Two of these stand on either side of a lamp's post and carry the rear bar of its lower arm. Origin at the main pivot, x forward, z up.

The post has flats 13 mm apart, from 21.5 mm below the origin to 6 mm above it. M4 screws cross it at the origin and 14 mm below. The rear bar's M4 pivot is 38 mm from the origin, at 152 degrees from x. The bar lies between the two plates, and its 11 mm nylon pads rub on their inner faces. The pads of two front bars rub on the outer faces round the main pivot.

With the arm leaning fully back, the rear bar pulls on each plate with about 110 N, on a line 12.6 mm from the main pivot. The plates are in plain sight, in a bright lamp, indoors. 40,000 a year.

Three holes in one plane, at this quantity, make a flat stamping: 1.5 mm S355 strip, tumbled and chromed. It has no handed features, so one plate serves both sides of the post.

The outline is an L of two 13 mm wide legs with round ends. That width gives the 11 mm pads a full face with 1 mm to spare all round. The lower end stops 20.5 mm under the main pivot, just above the end of the post's flat.

The pull makes 110 N x 12.6 mm = 1.4 N m. The weakest section is across the main pivot's 4.2 mm hole, where bending gives about 34 MPa and the direct pull 8 MPa, far below the 355 MPa yield. The two screws pass the moment to the post as a couple of about 100 N each. The inner corner between the legs has a 13 mm radius, which adds metal beside the most loaded hole.

CAD program (CadQuery, mm):

```python
"""Foot plate, drawn lying flat: y here is the lamp's z (up), and the thickness runs along z."""

from math import cos, radians, sin
import cadquery as cq

POST_BOLT = 14
LINK = 38
LINK_TILT = 2
PIVOT_D = 4.2  # M4 pivots
PLATE_T = 1.5
FOOT_W = 13


def polar(start, length, angle):
    return start[0] + length * cos(radians(angle)), start[1] + length * sin(radians(angle))


rear = polar((0, 0), LINK, 150 + LINK_TILT)
post_arm = (
    cq.Workplane("XY")
    .center(0, -POST_BOLT / 2)
    .slot2D(POST_BOLT + FOOT_W, FOOT_W, 90)
    .extrude(PLATE_T)
)
plate = (
    cq.Workplane("XY")
    .center(rear[0] / 2, rear[1] / 2)
    .slot2D(LINK + FOOT_W, FOOT_W, 150 + LINK_TILT)
    .extrude(PLATE_T)
    .union(post_arm)
    .edges("|Z")
    .edges(cq.selectors.NearestToPointSelector((-FOOT_W / 2, -FOOT_W / 4, PLATE_T / 2)))
    .fillet(FOOT_W)
    .faces(">Z")
    .workplane(origin=(0, 0, 0))
    .pushPoints([(0, 0), (0, -POST_BOLT), rear])
    .hole(PIVOT_D)
)

result = plate
```
